We need 30,000 small hinges a year, ten for each precision balance. Eight join two guides to the frame and the load post; two carry the weighing lever. They must turn without play or friction, and with as little springback as possible, because that adds to the reading.

Each hinge bridges two flat seats that lie in one plane with a 3 mm gap between them. The hinge line is the middle of the gap. Each seat has an M3 thread 6 mm from that line, and a washer 7 mm across goes under the screw's head.

The hinge turns 0.25° each way. Its worst load comes from a hand leaning on a pan corner, before the balance's stops meet: about 200 N from seat to seat, as pull or as push, together with 58 N sideways in the plane of the seats. It works indoors at 15 to 35 °C, and must come back to the same position for years.

Play and friction rule out a pin or a knife edge, so the hinge is a flat strip that bends. I use beryllium copper 0.2 mm thick, blanked in a compound die from mill-hardened strip. It needs no ageing afterwards, and it is not tumbled, which would bend it.

The strip is 19 x 7 mm and necks to 4 mm across the 3 mm gap, so the bending happens there and not under the washers. Stiffness rises with the cube of thickness: 0.4 mm would spring back eight times as hard.

The worst spot is 0.94 mm from the hinge line, where the neck widens to 4.2 mm: 200 / (4.2 x 0.2) + 58 x 0.94 / (0.2 x 4.2² / 6) = 331 MPa, well below this strip's yield. In push, the neck as a pin-ended strut buckles at π² x 130,000 x 0.00267 / 3² = 380 N, so it holds. The neck's roots are rounded to 1 mm to keep cracks from starting.

Two 3.2 mm holes, 12 mm apart, take the screws.

CAD program (FreeCAD, mm):

```python
"""Flexure."""

import math

import FreeCAD as App
import Part
from FreeCAD import Vector

FLEX_T, FLEX_W, FLEX_NECK, FLEX_FREE, FLEX_PITCH, FLEX_END = 0.2, 7, 4, 3, 12, 4


def outline(corners):
    """A face from corners (x, y, radius)."""
    points = [Vector(x, y, 0) for x, y, _ in corners]
    arcs = []
    for i, (x, y, radius) in enumerate(corners):
        point = points[i]
        back = (points[i - 1] - point).normalize()
        ahead = (points[(i + 1) % len(points)] - point).normalize()
        half_angle = back.getAngle(ahead) / 2
        setback = radius / math.tan(half_angle)
        middle = (back + ahead).normalize() * (radius / math.sin(half_angle) - radius)
        arcs.append((point + back * setback, point + middle, point + ahead * setback))

    edges = []
    for i, arc in enumerate(arcs):
        edges.append(Part.LineSegment(arcs[i - 1][2], arc[0]).toShape())
        edges.append(Part.Arc(*arc).toShape())
    return Part.Face(Part.Wire(edges))


def both_sides(half):
    """The corners of a right half, followed by their mirror images."""
    return half + [(-c[0], *c[1:]) for c in reversed(half) if c[0]]


HALF_PITCH = FLEX_PITCH / 2


def flexure_corners(holes, necks):
    """Outline of a strip along y, with a pair of round notches at each neck."""
    out, root, half = FLEX_W / 2, FLEX_NECK / 2, FLEX_FREE / 2
    notches = [c for y in necks for c in ((out, y - half, 0.3), (root, y - half, 1), (root, y + half, 1), (out, y + half, 0.3))]
    return both_sides([(out, holes[0] - FLEX_END + 0.5, 1), *notches, (out, holes[1] + FLEX_END - 0.5, 1)])


FLEXURE = ((-HALF_PITCH, HALF_PITCH), [0])
holes = FLEXURE[0]
necks = FLEXURE[1]

flexure = outline(flexure_corners(holes, necks)).extrude(Vector(0, 0, FLEX_T))
for y in holes:
    flexure = flexure.cut(Part.makeCylinder(3.2 / 2, FLEX_T, Vector(0, y, 0)))

result = flexure
Part.show(result)
```
